- Stands on a cleaning robot's lid and carries the post round which its hose boom swings, all the way round.
- Datum: the swivel axis, where it meets the lid's top.
- The lid has four M5 threaded points, 47 mm to each side and 20 mm ahead of and behind the axis.
- Post: stainless 304 tube with a 43 mm spigot, 2.5 long, and a 58 mm shoulder that must stand 41 mm above the lid.
- Below the post a water fitting stands on the lid, 54 mm wide and 34 high. Its stem rises through the post; its outlet leaves forwards.
- Load: 40 N at the boom's tip, 769 mm out, plus the boom's own weight: 35 N m, in any direction.
- Sun and water; 300 a year.

The bracket has to bridge a water fitting and leave its front open, so it is a hat: two feet, two legs and a flat top. It is laser-cut from 2.5 mm sheet and folded. Stainless 304 matches the post, which can be welded straight into a 43.3 mm hole.

The inside is 69 mm wide and 38.5 high, which clears the fitting all round. The bracket is 62 mm deep, so the screws 20 mm from the axis have metal beyond them.

The feet bend most, with the boom straight ahead or behind. One screw a side then holds 35 / 2 / 0.051 = 343 N, 11.25 mm from the leg. That is 3.9 N m on half a foot, 25.5 × 2.5 mm beside the hole: about 145 MPa, against a yield of about 205. The screws sit just outside the bends, where their heads still find flat metal, to keep that lever short.

The part in CadQuery (millimetres):

```python
"""Swivel bracket."""

import cadquery as cq

HAT_HALF, HAT_FOOT, HAT_L, HAT_H, HAT_T, HAT_SCREWS = 37, 54, 62, 41, 2.5, (47, 20)
POST_SPIGOT = 43
CLEAR = {3: 3.4, 4: 4.5, 5: 5.5, 6: 6.6, 8: 8.4, 10: 10.5}


def make_swivel_bracket():
    inside, outside = HAT_T, 2 * HAT_T  # bend radii
    return (
        cq.Workplane("XZ")
        .moveTo(0, HAT_H)
        .hLineTo(HAT_HALF - outside)
        .tangentArcPoint((outside, -outside))
        .vLineTo(HAT_T + inside)
        .tangentArcPoint((inside, -inside))
        .hLineTo(HAT_FOOT)
        .vLineTo(0)
        .hLineTo(HAT_HALF - HAT_T + outside)
        .tangentArcPoint((-outside, outside))
        .vLineTo(HAT_H - HAT_T - inside)
        .tangentArcPoint((-inside, inside))
        .hLineTo(0)
        .mirrorY()
        .extrude(HAT_L / 2, both=True)
        .edges("|Z")
        .edges("<X or >X")
        .fillet(4)
        .faces(">Z")
        .workplane(origin=(0, 0, HAT_H))
        .hole(POST_SPIGOT + 0.3)
        .rarray(2 * HAT_SCREWS[0], 2 * HAT_SCREWS[1], 2, 2)
        .hole(CLEAR[5])
    )


result = make_swivel_bracket()
```
